Bushes of 10 mm diameter hop along an open vibrating channel, 11 mm wide and 427 mm long. A pair of these parts must keep them from jumping out or climbing over each other, while an operator can still see the file and push a stuck bush along with a wire.

The channel's side walls are 8 mm thick, and their tops lie level, 12 mm above the running face. From the middle of the channel's length, each wall has M3 threads on its centre line at 70 and 180 mm either way. Nothing may stand out beyond the walls' outer faces. The rail shakes at 100 Hz, so low weight helps. The pair makes 120 a year.

Two flat strips with a slit between them do both jobs. Across the walls there is 8 + 11 + 8 = 27 mm. A 4 mm slit leaves 11.5 mm for each strip, which ends flush with the wall outside and reaches 3.5 mm over the channel. A 10 mm bush can't get through 4 mm, but a wire can. Lying on the walls, the strips leave the bush 2 mm of headroom, too little to climb onto the next one.

They are laser cut from 3 mm stainless, 427 mm long. Four 3.4 mm holes sit 4 mm from the outer edge, over the wall's centre line. The hole pattern is symmetrical along the length, so the same strip, turned round, fits the other side.

The corners are rounded to 1.5 mm and the long edges brushed to a 0.3 mm break, because fingers reach here to clear a jam.

The model, in CadQuery:

```python
"""Top guide."""

import cadquery as cq

SHEET_BREAK = 0.3
PART_D = 10
CHANNEL = PART_D + 1
RAIL_EXIT = -248
RAIL_ENTRY = 159
MOUTH_L = 20
GUIDE_T = 8
TOP_GUIDE_T, TOP_GUIDE_SLIT, TOP_GUIDE_SCREWS = 3, 4, (-180, -70, 70, 180)
RAIL_W = CHANNEL + 2 * GUIDE_T
CLEAR = {3: 3.4, 4: 4.5, 5: 5.5, 6: 6.6, 8: 9, 10: 11, 12: 13, 16: 17.5}

TOP_GUIDE_W = (RAIL_W - TOP_GUIDE_SLIT) / 2

result = (
    cq.Workplane("XY")
    .box(RAIL_ENTRY - RAIL_EXIT + MOUTH_L, TOP_GUIDE_W, TOP_GUIDE_T, centered=(True, True, False))
    .edges("|Z")
    .fillet(1.5)
    .faces(">Z")
    .workplane(origin=(0, 0, 0))
    .pushPoints([(x, (TOP_GUIDE_W - GUIDE_T) / 2) for x in TOP_GUIDE_SCREWS])
    .hole(CLEAR[3])
    .faces("<Z or >Z")
    .edges()
    .chamfer(SHEET_BREAK)
)
```
